A 130 g handheld meter must survive 1 m falls, and this soft skin protects the front half of its case and gives the hand a grip. Measured in mm from the seam (z), centre line (x) and foot (y), the hard shell beneath is about 56 to 60 wide, starts at y 2.6 and is flat at z 12.7; a bare face, 55.6 wide from y 7 to 97, stands through the skin to z 14, with a lens at z 11.5, and two hard stubs at x 20 to 30 reach y 107.6 and z 12.2. Leave open 33×7.5 at the top for two ports, whose 13.5 caps stand at x ±10, and 13×5.4 at the bottom for a charging plug; the whole meter may be 75 wide and 35 thick, and 50,000 skins are needed a year.

The fall brings 0.13 x 9.81 x 1 = 1.3 J, mostly onto corners, so the rubber is thick there and thin elsewhere. It is TPE moulded straight over the shell. The bond lets the sides be 1.3 mm thick and the front band 1 mm.

Pads at the lower corners and horns beside the ports rise to z 15, which is 3.5 mm above the lens. The pads have 2.3 mm of rubber in front and about 2.6 mm round the corner. The horns have 2.8 mm in front and 1.7 mm at their tips, over the hard stubs. A 2 mm radius blends each horn into the top edge.

The rubber ends against the step of the bare face, which gives the mould a clean edge to shut on. For grip, each side has three ribs 0.5 mm high and three notches 0.55 mm deep. The notches leave about 0.75 mm of rubber, the thinnest place on the sides.

CAD program (CadQuery, mm):

```python
"""Front bumper."""

import math

import cadquery as cq

DRAFT = 1
SHUT_DRAFT = 3
BOTTOM, TOP = 1.3, 100
BODY = [(24, BOTTOM, 5), (29.5, 11.3, 8), (31.4, TOP, 5), (0, TOP + 0.6, 600)]
FACE = [(7.4, 8.3, 1), (8.6, 7, 1), (23.2, 7, 2), (25.8, 12.4, 3), (26.5, 40.4, 3), (23.2, 44.6, 4), (23.2, 48.4, 4),
        (26.9, 52.8, 4), (27.8, 90.8, 3), (25.2, 97, 2), (13.1, 97, 1), (10.9, 94.6, 1)]
HORN = [(19.5, 90, 0), (32.5, 90, 0), (32.5, 98.5, 6), (27.9, 109.3, 3), (22.8, 109.3, 3), (19.5, 99.8, 6)]
FOOT = [(20.9, 13, 0), (20.9, 0, 0), (25, 0, 5), (30.5, 10.5, 4), (30.5, 13, 0)]
HORN_CORE = [(20.4, 95, 0), (29.4, 95, 0), (29.8, 99.5, 3), (25.3, 110.5, 1.5)]
FACE_Z, BAND_Z, PAD_Z, CORE_Z, CEILING = 14, 13.7, 15, 12.7, 11.5
BAND_R = 3
PAD_R = 2.2
BLEND_R = 2
STEP_R = 0.5
SKIN = 1.3
GRIP_RIBS, GRIP_L, GRIP_H = (60.4, 70.4, 80.4), 4, 0.5
NOTCHES, NOTCH_R, NOTCH_DEEP = (20.8, 31.3, 41.8), 1.1, 0.55
BOARD_Z = 5.1
BOARD_T = 1.6
BOARD_BACK = BOARD_Z - BOARD_T
USB_Z = BOARD_BACK - 1.65
USB_MOUTH = 3.7
USB_GRIP_W = 13
USB_GRIP_H = 7
OPENING_W, OPENING_H = 33, 15


def bend(before, corner, after, radius):
    """The start, middle and end of the arc that rounds a corner."""
    p = cq.Vector(*corner)
    u = (cq.Vector(*before) - p).normalized()
    v = (cq.Vector(*after) - p).normalized()
    half = u.getAngle(v) / 2
    reach = radius / math.tan(half)
    middle = p + (u + v).normalized() * (radius / math.sin(half) - radius)
    return [(q.x, q.y) for q in (p + u * reach, middle, p + v * reach)]


def outline(corners, inset=0, z=0, mirrored=True):
    """A closed wire through corners (x, y, radius), which are the right half if mirrored."""
    corners = [*corners, *[(-x, y, r) for x, y, r in corners[::-1] if x and mirrored]]
    wire = cq.Workplane("XY", origin=(0, 0, z))
    for i, (x, y, r) in enumerate(corners):
        start = (x, y)
        if r:
            start, middle, end = bend(corners[i - 1][:2], (x, y), corners[(i + 1) % len(corners)][:2], r)
        wire = wire.lineTo(*start) if i else wire.moveTo(*start)
        if r:
            wire = wire.threePointArc(middle, end)
    wire = wire.close()
    return wire.offset2D(-inset) if inset else wire


def prism(corners, z0, z1, inset=0, slope=DRAFT, mirrored=True):
    """An outline raised from z0 to z1, with draft."""
    return outline(corners, inset, z0, mirrored).extrude(z1 - z0, taper=slope)


def block(w, h, y, height, slope=DRAFT):
    """A block of w x h that narrows toward its top."""
    return cq.Workplane("XY", origin=(0, y, 0)).rect(w, h).extrude(height, taper=slope)


def slab(inset, height, radius):
    """The body's outline, drafted, with a round upper edge."""
    return prism(BODY, 0, height, inset).faces(">Z").edges().fillet(radius)


def side_x(y):
    (x0, y0, _), (x1, y1, _) = BODY[1:3]
    return x0 + (x1 - x0) * (y - y0) / (y1 - y0)


def openings(side):
    """Notches in the parting for the ports and the charging plug; side is 1 in front and -1 at the rear."""
    return [block(OPENING_W, 9, TOP, OPENING_H / 2, slope=SHUT_DRAFT),
            block(USB_GRIP_W, 8, USB_MOUTH - 4, USB_GRIP_H / 2 + side * USB_Z, slope=SHUT_DRAFT)]


def shell_form():
    """The outside of both shells: a core for the bumper, and the dark face that stands through it."""
    return (
        prism(HORN_CORE, 0, CORE_Z - 0.5, mirrored=False)
        .mirror("YZ", union=True)
        .union(slab(SKIN, CORE_Z, BAND_R - 1))
        .union(prism(FACE, CEILING, FACE_Z, slope=0))
    )


def bumper_form():
    body = slab(0, BAND_Z, BAND_R)
    part = cq.Workplane("XY")
    for corners, steps in ((HORN, "<Y"), (FOOT, ">Y or <X")):
        pad = prism(corners, 0, PAD_Z, mirrored=False)
        pad = pad.faces(">Z").edges(f"not ({steps})").fillet(PAD_R)
        pad = pad.faces(steps).edges("not <Z").fillet(STEP_R)
        part = part.union(pad)
    for y in GRIP_RIBS:
        x, half = side_x(y), GRIP_L / 2
        rib = prism([(x - 2.5, y - half - 2, 0), (x + 1, y - half + 0.5, 0), (x + 1, y + half - 0.5, 0), (x - 2.5, y + half + 2, 0)], 0, BAND_Z, mirrored=False)
        part = part.union(rib.intersect(body.translate((GRIP_H, 0, -0.6))))
    part = part.mirror("YZ", union=True).union(body)

    # the horns' inner roots
    spots = [cq.Vertex.makeVertex(s * HORN[-1][0], TOP, BAND_Z / 2) for s in (1, -1)]
    roots = [min(part.edges().vals(), key=spot.distance) for spot in spots]
    part = part.newObject(roots).fillet(BLEND_R)

    for y in NOTCHES:
        x = side_x(y) + NOTCH_R - NOTCH_DEEP
        foot, knee, tip = (x, -1), (x - 0.25, BAND_Z - 1.2), (x - 3, BAND_Z + 1.8)
        start, middle, end = bend(foot, knee, tip, 3.5)
        path = cq.Workplane("XZ", origin=(0, y, 0)).moveTo(*foot).lineTo(*start).threePointArc(middle, end).lineTo(*tip)
        across = cq.Plane(origin=(x, y, -1), normal=(knee[0] - foot[0], 0, knee[1] - foot[1]))
        notch = cq.Workplane(across).circle(NOTCH_R).sweep(path)
        part = part.cut(notch).cut(notch.mirror("YZ"))
    return part.cut(prism(FACE, FACE_Z, PAD_Z, slope=-25))


side = 1

result = bumper_form().cut(shell_form())
for opening in openings(side):
    result = result.cut(opening)
```
